- Joins a sensor mast to the frame of a driverless vehicle. The mast is a 40 mm square steel tube and comes off for shipping.
- The frame's mounting plate has four M8 threads at the corners of a 76 mm square. On the square's centre line, two 6 mm dowels stand 76 mm apart.
- In the middle of the plate a cable grommet rises 2 mm, with a lip 36 mm across. Cables run up through it into the tube.
- Someone may push with 100 N, 1,245 mm above the foot.
- The navigation sensor on top must come back to the same direction each time.
- 150 a year.

The push makes 100 × 1,245 = 124 N m at the foot. It tries to tip over its edge, and the two far screws, 88 mm away, hold it with 710 N each.

A plate 100 mm square leaves 12 mm outside the screw centres. Between screws and tube it bends over 18 mm, which gives 2 × 710 × 18 = 26 N m. At 8 mm thick that is 24 MPa. On the other side the edge bears the same 1,420 N, 30 mm from the tube, which gives 43 N m and 40 MPa. Both are far below what S235 takes.

The 37 mm bore clears the grommet's lip and still lies within the tube's outline, so the weld has steel under it all round.

Screws in 9 mm holes would let the mast turn slightly. Two 6 mm dowel holes fix its direction instead. They are reamed after the tube is welded on, since the heat would spoil them. All other edges come straight from the laser.

With both dowels on the centre line, the foot would also fit its plate after a half turn, and the mast could go on with the sensor facing backwards. So the rear dowel hole lies 5 mm off that line, to the vehicle's right. Turned round, the foot then fits over the dowels only if it stands 5 mm aside, and there the screws, with 0.5 mm of play all round, miss their threads.

The designer of the frame's plate is asked to move the rear dowel by the same 5 mm. The foot doesn't fit a plate with both dowels on the centre line.

The model, in FreeCAD:

```python
"""Mast foot."""

import FreeCAD as App
import Part
from FreeCAD import Vector


def four(x, y):
    return [(i * x, j * y) for j in (-1, 1) for i in (-1, 1)]


CLEAR = {3: 3.4, 4: 4.5, 5: 5.5, 6: 6.6, 8: 9, 12: 13.5}  # ISO 273, medium
DOWEL_D = 6
MAST_PLATE_T = 8
MAST_FOOT_W = 100
MAST_BORE = 37
# x runs to the vehicle's rear and y to its right; the rear dowel is off the centre line, so that the mast can't be screwed on backwards
MAST_SCREWS, MAST_DOWELS = four(38, 38), [(-38, 0), (38, 5)]


def holes(spots, d):
    return [Part.makeCylinder(d / 2, MAST_PLATE_T + 2, Vector(x, y, -1)) for x, y in spots]


def slab(w, h, z0, z1, r):
    box = Part.makeBox(w, h, z1 - z0, Vector(-w / 2, -h / 2, z0))
    return box.makeFillet(r, [e for e in box.Edges if e.BoundBox.ZLength > (z1 - z0) / 2])


foot = slab(MAST_FOOT_W, MAST_FOOT_W, 0, MAST_PLATE_T, 8)
foot = foot.cut(
    holes([(0, 0)], MAST_BORE)
    + holes(MAST_SCREWS, CLEAR[8])
    + holes(MAST_DOWELS, DOWEL_D)
)

result = foot
Part.show(result)
```
